A bridge is driven along its runway by a pinion at each end, and this housing carries one pinion's 40 mm shaft in two sealed 6008 bearings (68 mm outside, 15 wide). It mounts in an upright plate 20 mm thick, with a 100 mm bore and four M10 threads on a 132 mm circle, and is put in and taken out from the plate's inner side. From that inner face the pinion's teeth start 65 mm out and are 38 wide, with up to 4 kN on them. A cap 8 mm thick, with four M6 screws on an 84 mm circle and heads 6 mm high, retains the outer bearing. A loose sleeve, 67.8 mm outside, 60 inside and 53 long, keeps the two outer rings apart. Backlash is set elsewhere. The shop needs twelve a year.

The pinion overhangs its bearings, so I push the outer bearing as far toward the teeth as the cap allows. The housing reaches 45 mm past the plate's inner face; cap and screw heads end at 59, 6 short of the teeth. The other bearing sits on the inner side, giving 68 mm between centres against a 46.5 mm overhang. With 4.3 kN at the teeth, the outer bearing takes about 7.2 kN.

C45 is turned with both 68 mm seats and the 99.88 mm spigot in one chucking, so they share one axis. The bore runs straight through to a 4 mm lip of 60 bore, which stops the inner bearing.

A flange of 156 × 15 bears on the plate's inner face, so the unit comes out as a cartridge toward the bridge. It has four 11 mm holes. The 16 mm wall round the bearings leaves room for the cap's M6 threads.

The model, in CadQuery:

```python
"""Pinion housing. z = 0 is its end toward the bridge and z points to the teeth; the plate's inner face lies at z = 42."""

import cadquery as cq

CLEAR = {3: 3.4, 4: 4.5, 5: 5.5, 6: 6.6, 8: 9, 10: 11, 12: 13.5, 16: 17.5, 20: 22, 24: 26}  # ISO 273 medium
LEAD_IN = 0.5
CARTRIDGE = dict(outer=[(100, 27), (156, 42), (99.88, 87)], bore=[(60, 4), (68, 87)], screws=132)
CARTRIDGE_CAP = dict(screws=84)

(spigot, under), (flange, over), (body, height) = CARTRIDGE["outer"]
(mouth, shoulder), (seat, _) = CARTRIDGE["bore"]

housing = (
    cq.Workplane("XZ")
    .polyline(
        [
            (spigot / 2 - LEAD_IN, 0),
            (spigot / 2, LEAD_IN),
            (spigot / 2, under),
            (flange / 2, under),
            (flange / 2, over),
            (body / 2, over),
            (body / 2, height - LEAD_IN),
            (body / 2 - LEAD_IN, height),
            (seat / 2 + LEAD_IN, height),
            (seat / 2, height - LEAD_IN),
            (seat / 2, shoulder),
            (mouth / 2, shoulder),
            (mouth / 2, LEAD_IN),
            (mouth / 2 + LEAD_IN, 0),
        ]
    )
    .close()
    .revolve(360, (0, 0, 0), (0, 1, 0))
)

screws = (
    cq.Workplane("XY", origin=(0, 0, over))
    .polarArray(CARTRIDGE["screws"] / 2, 45, 360, 4)
    .circle(CLEAR[10] / 2)
    .extrude(under - over)
)
cap_screws = (
    cq.Workplane("XY", origin=(0, 0, height))
    .polarArray(CARTRIDGE_CAP["screws"] / 2, 0, 360, 4)
    .circle(6 / 2)
    .extrude(-16)
)

result = housing.cut(screws).cut(cap_screws)
```
